This wheel takes the drive from a plastic pinion of 13 teeth, module 0.8, profile shift +0.25, at a centre distance of 12.8 mm, and passes it to a hardened steel pinion pressed into its middle. The steel part's spigot is 6.4 mm across with two flats 5.4 mm apart, and fills the height from 3.9 to 5.7 mm above the gearbox floor, entering from above; other gears turn up to 3.3 mm and from 6.3 mm, and a fixed rib reaches up to 3.7 mm within 4 mm of the axis. In a stall the teeth carry 23 N, in normal use the wheel turns at about 1,370 rpm in grease at up to 60 °C, and the yearly need is 500,000.

The centre distance fixes the tooth count: 2 × 12.8 / 0.8 = 32, less 13, leaves 19. A shift of -0.25 balances the pinion's.

In a stall the roots see about 23 / (1.8 × 0.8 × 0.29) = 55 MPa. Glass-filled nylon bears roughly 70 when warm, so a moulded wheel is enough and no steel is needed here.

The wheel is a plain disc 1.8 mm thick, as long as the spigot, with 0.6 mm to the gears above and below. Three pin gates feed it from the underside, outside the rib, and their stubs stay within that gap.

The hole is 6.35 mm with flats 5.35 mm apart, so it grips the spigot by 0.05 mm, and the flats carry the torque. A 0.25 mm chamfer on the upper edge leads the spigot in.

The model, in CadQuery:

```python
"""Second wheel. Its underside, z = 0, lies 3.9 mm above the gearbox floor."""

import math
import cadquery as cq

LEAD_IN = 0.25
PRESSURE_ANGLE, BACKLASH = 20, 0.14  # backlash of a mesh, in modules
MESHES = [  # pinion and wheel, from the motor to the output: module, count, shift
    ((0.4, 15, 0.25), (0.4, 51, -0.25)),
    ((0.8, 13, 0.25), (0.8, 19, -0.25)),
    ((0.5, 16, 0.4), (0.5, 35, -0.4)),
    ((0.5, 14, 0.3), (0.5, 35, -0.3)),
    ((0.8, 12, 0.25), (0.8, 22, -0.25)),
]
_, WHEELS = zip(*MESHES)
SPIGOT_D, SPIGOT_FLATS, SPIGOT_PRESS = 6.4, 5.4, 0.05
ROW_GAP, LOW_ROW_TOP, MIDDLE_ROW_W = 0.5, 3.2, 2.1
PLASTIC_GAP, WHEEL_1_W = 0.6, 1.9  # the gap under and over each plastic wheel also takes the stubs of its gates
CARRIER_T = 0.8
MIDDLE_ROW_FOOT = LOW_ROW_TOP + ROW_GAP
MIDDLE_ROW_TOP = MIDDLE_ROW_FOOT + MIDDLE_ROW_W
HIGH_ROW_FOOT = MIDDLE_ROW_TOP + ROW_GAP
WHEEL_1_FOOT = CARRIER_T + PLASTIC_GAP
WHEEL_2_FOOT, WHEEL_2_TOP = WHEEL_1_FOOT + WHEEL_1_W + PLASTIC_GAP, HIGH_ROW_FOOT - PLASTIC_GAP
WHEEL_2_W = WHEEL_2_TOP - WHEEL_2_FOOT


def polar(radius, angle):
    return radius * math.cos(math.radians(angle)), radius * math.sin(math.radians(angle))


def toothed(teeth):
    """An involute gear with round roots and a tooth on +x."""
    module, count, shift = teeth
    pressure, pitch = math.radians(PRESSURE_ANGLE), module * count / 2
    base, tip, root = pitch * math.cos(pressure), pitch + module * (1 + shift), pitch - module * (1.25 - shift)
    thickness = math.pi / 2 + 2 * shift * math.tan(pressure) - BACKLASH / 2
    start = max(base, root + 0.3 * module)

    def half_tooth(radius):
        roll = math.acos(min(base / radius, 1))
        return math.degrees(thickness / count + math.tan(pressure) - pressure - math.tan(roll) + roll)

    radii = [start + (tip - start) * (k / 4) ** 1.5 for k in range(5)]
    gear = cq.Workplane("XY").moveTo(*polar(start, -half_tooth(start)))
    for k in range(count):
        turn = 360 * k / count
        rising = [polar(r, turn - half_tooth(r)) for r in radii]
        falling = [polar(r, turn + half_tooth(r)) for r in reversed(radii)]
        gear = (
            gear.spline(rising[1:], includeCurrent=True)
            .threePointArc(polar(tip, turn), falling[0])
            .spline(falling[1:], includeCurrent=True)
            .threePointArc(polar(root, turn + 180 / count), polar(start, turn + 360 / count - half_tooth(start)))
        )
    return gear.close()


def two_flats(diameter, across, height):
    flats = cq.Workplane("XY").box(2 * diameter, across, height, centered=(True, True, False))
    return cq.Workplane("XY").circle(diameter / 2).extrude(height).intersect(flats)


result = (
    toothed(WHEELS[1])
    .extrude(WHEEL_2_W)
    .cut(two_flats(SPIGOT_D - SPIGOT_PRESS, SPIGOT_FLATS - SPIGOT_PRESS, WHEEL_2_W))
    .faces(">Z")
    .edges(cq.selectors.BoxSelector((-SPIGOT_D / 2, -SPIGOT_D / 2, 0), (SPIGOT_D / 2, SPIGOT_D / 2, 2 * WHEEL_2_W), boundingbox=True))
    .chamfer(LEAD_IN)
)
```
